The torque arm of a rail car's travel drive ends in a rubber bush, which must be anchored to the side of a closed box girder. The bush's steel core is 100 long with a 24.2 bore, and the rubber starts at 50 across; its end face lies 40 from the girder's 16 mm web, and an M24 × 140 bolt on a 4 mm washer comes through it from the other end. The eye round the bush, 120 across, stops 5 short of that end face and must stay free to move. At peak the bush pushes 12.5 kN across the bolt, either way, at its mid-length. The inside of the girder cannot be reached, the shop is hot and dusty, and 20 are needed a year.

With no access behind the web, the bolt needs its thread on this side, so the part is a tapped boss welded to the web. It is S355 bar, turned, tapped M24 and parted off in one set-up, which keeps the thread square to the face.

Its length is the given gap of 40. The bolt reaches 140 − 4 − 100 = 36 into it, which is 1.5 diameters of thread and stops 4 short of the web.

The force acts 90 from the web: 12.5 kN × 90 mm = 1.13 kN m. On a diameter of 80, less the bore, that is 23 MPa in the bar. The weld is a fillet round the boss's foot and carries more: with a throat of 7, which it must have, 1.13 kN m / (π/4 × 80² × 7 mm³) = 32 MPa. The same diameter gives the core a broad seat. The eye keeps its 5 mm gap, since the end face is flat and nothing stands above it. The outer edge at the bush is chamfered 2.

CAD program (FreeCAD, mm):

```python
"""Torque boss."""

import FreeCAD as App
import Part
from FreeCAD import Vector

THICK_T = 25
GIRDER_W = 400
NECK_Z = 255
QUILL_L = 310
CASE_W = 260
CASE_BOSS = 10
CASE_FACE = CASE_W / 2 + CASE_BOSS
BUSH_PROUD = 5
BOSS_D = 80
REDUCER_Z = NECK_Z + QUILL_L / 2
BOSS_L = REDUCER_Z - GIRDER_W / 2 - CASE_FACE - THICK_T - BUSH_PROUD

boss = Part.makeCylinder(BOSS_D / 2, BOSS_L)
top_edges = [e for e in boss.Edges if e.CenterOfMass.z > BOSS_L - 0.01]
boss = boss.makeChamfer(2, top_edges)
boss = boss.cut(Part.makeCylinder(24 / 2, BOSS_L + 2, Vector(0, 0, -1)))

result = boss
Part.show(result)
```
